- The block on a robot's back that meets a charging dock. Datum: the robot's vertical axis and the floor.
- It covers a thin shell whose flank is an arc of radius 455, widest (300 from the axis) at height 320.
- Behind the shell, a steel bracket's face stands 236 from the axis, with 4.5 mm holes 30 to each side at height 128. The shell has 12 mm holes there and an 18 mm lead hole between them.
- Two contact strips, 92 x 9 x 2, at heights 106 and 150, outer radius 301, each with an M4 weld stud in its middle, whose foot is 5.5 across and 0.8 thick.
- A dock sensor, 36 x 12 x 8, looks aft at height 128 through two lenses 26 apart. A floor sensor, 20 x 12 x 6, looks down, 24 left of the middle and 276 behind the axis.
- The robot may push against the dock with 150 N.
- 20 a year, indoors.

The back of this block has to follow a doubly curved shell, while its front carries contacts and sensors. Powder-printed PA12 gives all of that in one piece, without a tool, for 20 a year. It is painted afterwards.

The block is 101 wide and 64 high, with an outer face of radius 300. It is hollow and open toward the shell, from which it keeps 0.3 mm. Two 11 mm bosses pass through the shell to the bracket and take M4 inserts. They carry a push at their own height, 150 N / 150 mm² = 1 MPa, and the thin shell then carries none of it. A push on one contact strip alone acts 22 mm above or below them. Its 150 N x 22 mm = 3300 N mm would bend the 60 mm long bosses with 13 MPa, which PA12 bears, but it would also move the block's edge by 2.6 mm, far more than the 0.3 mm gap. So the edge, 32 mm from the bosses' height, leans on the shell with up to 3300 / 32 = 103 N. Press the first shell there with that load before more are made.

The outer wall is 5 mm. The contacts lie in recesses 1 mm deep, which leaves 4 mm behind them and lets the strips stand 1 mm proud. A flat pad inside the curved wall seats the dock sensor. Both sensors look out through 5 mm holes.

CAD program (build123d, mm):

```python
"""Charging block."""

import math
from functools import cache
from build123d import *

BODY_R = 300
FLANK_R = 455
EQUATOR = 320
BELLY_Z, BELLY_FILLET = 30, 20
DECK_Z = 575
DECK_R = 205
RIM_FILLET = 10
RIM_DRAFT = 4
GAP = 0.6
DOCK_W, DOCK_H, DOCK_Z, DOCK_CORNER, DOCK_WALL = 101, 64, 128, 4, 4
DOCK_SCREW_X = 30
DOCK_BOSS_D = 11
DOCK_SEAT = 236
DOCK_EYE_X, DOCK_EYE_D = 13, 5
DOCK_SENSOR = (36, 12, 8)
DOCK_SENSOR_Y = -293
FLOOR_SENSOR_AT = (-24, -276)
CONTACT_L, CONTACT_H, CONTACT_T, CONTACT_PITCH, CONTACT_R = 92, 9, 2, 44, 301
STUD_FOOT = (5.5, 0.8)
CLEAR = {2: 2.4, 3: 3.4, 4: 4.5, 5: 5.5, 6: 6.6, 8: 9}
INSERT_DEPTH = {3: 5.5, 4: 8}
DOWN = (Align.CENTER, Align.CENTER, Align.MAX)


def facing(point, way):
    """A place whose z axis points that way."""
    return Plane(point, z_dir=way).location


def holes(places, d, depth):
    """Holes that go down from each place."""
    with Locations(*places):
        Cylinder(d / 2, depth, align=DOWN, mode=Mode.SUBTRACT)


def flank(z, inset=0):
    """Radius of the body at this height."""
    return math.sqrt((FLANK_R - inset) ** 2 - (z - EQUATOR) ** 2) - FLANK_R + BODY_R


@cache
def egg_profile(inset=0):
    low, high, slope = BELLY_Z + inset, DECK_Z - inset, math.tan(math.radians(RIM_DRAFT))
    rim = high - (flank(high, inset) - DECK_R) * slope
    with BuildSketch() as profile:
        with BuildLine():
            ThreePointArc((flank(low, inset), low), (BODY_R - inset, EQUATOR), (flank(rim, inset), rim))
            Polyline((flank(rim, inset), rim), (0, rim + flank(rim, inset) * slope), (0, low), (flank(low, inset), low))
        make_face()
        fillet(profile.vertices().sort_by_distance((BODY_R, low))[0], BELLY_FILLET - inset)
        fillet(profile.vertices().sort_by_distance((BODY_R, rim))[0], RIM_FILLET - inset)
    return profile.sketch


@cache
def egg(inset=0):
    """The body's outer form, or what lies that far inside it."""
    with BuildPart() as body:
        revolve(Plane.XZ * egg_profile(inset), Axis.Z)
    return body.part


def arc_strip(radius, t, height, angle):
    """A round-ended strip on a circle about z; its ends' centres lie that angle to each side of -y."""
    with BuildPart() as strip:
        with BuildSketch(Plane.XZ.rotated((0, 0, -90 - angle))):
            with Locations((radius - t / 2, 0)):
                Rectangle(t + 2, height)
        revolve(axis=Axis.Z, revolution_arc=2 * angle)
        with Locations(*[Rot(0, 0, -90 + side * angle) * Pos(radius - t / 2, 0, 0) * Rot(0, 90, 0) for side in (-1, 1)]):
            Cylinder(height / 2, t + 2)
        Cylinder(radius, 2 * height, mode=Mode.INTERSECT)
        Cylinder(radius - t, 2 * height, mode=Mode.SUBTRACT)
    return strip.part


CONTACT_ANGLE = math.degrees((CONTACT_L - CONTACT_H) / 2 / CONTACT_R)
CONTACT_LEVELS = (DOCK_Z - CONTACT_PITCH / 2, DOCK_Z + CONTACT_PITCH / 2)
DOCK_BOSSES = [facing((s * DOCK_SCREW_X, -DOCK_SEAT, DOCK_Z), (0, 1, 0)) for s in (-1, 1)]
DOCK_SENSOR_SEAT = Pos(0, DOCK_SENSOR_Y, DOCK_Z) * Rot(-90, 0, 0)
FLOOR_SENSOR_SEAT = Pos(*FLOOR_SENSOR_AT, DOCK_Z - DOCK_H / 2 + DOCK_WALL)

with BuildPart() as room:
    with BuildSketch(Plane.XZ):
        with Locations((0, DOCK_Z)):
            RectangleRounded(DOCK_W - 2 * DOCK_WALL, DOCK_H - 2 * DOCK_WALL, 1)
    extrude(amount=BODY_R)
    Cylinder(BODY_R - DOCK_WALL - 1, 2 * EQUATOR, mode=Mode.INTERSECT)
with BuildPart() as block:
    with BuildSketch(Plane.XZ):
        with Locations((0, DOCK_Z)):
            RectangleRounded(DOCK_W, DOCK_H, DOCK_CORNER)
    extrude(amount=BODY_R + 5)
    Cylinder(BODY_R, 2 * EQUATOR, mode=Mode.INTERSECT)
    fillet(block.faces().sort_by(Axis.Y)[0].edges(), 1.5)
    add(room.part, mode=Mode.SUBTRACT)
    add(egg(-GAP / 2), mode=Mode.SUBTRACT)
    with Locations(*DOCK_BOSSES):
        Cylinder(DOCK_BOSS_D / 2, BODY_R - DOCK_SEAT - DOCK_WALL, align=DOWN)
    holes(DOCK_BOSSES, 5, INSERT_DEPTH[4])
    with Locations(DOCK_SENSOR_SEAT):
        Box(DOCK_SENSOR[0] + 2, DOCK_SENSOR[1] + 2, DOCK_WALL, align=DOWN)
    holes([DOCK_SENSOR_SEAT * Pos(s * DOCK_EYE_X, 0, 0) for s in (-1, 1)] + [FLOOR_SENSOR_SEAT], DOCK_EYE_D, 10)
    for z in CONTACT_LEVELS:
        add(Pos(0, 0, z) * arc_strip(CONTACT_R + 1, CONTACT_T + 1, CONTACT_H + GAP, CONTACT_ANGLE), mode=Mode.SUBTRACT)
        holes([facing((0, -BODY_R, z), (0, -1, 0))], CLEAR[4], 10)
        holes([facing((0, -BODY_R, z), (0, -1, 0))], STUD_FOOT[0] + 0.5, STUD_FOOT[1] + 1.2)

result = block.part
```
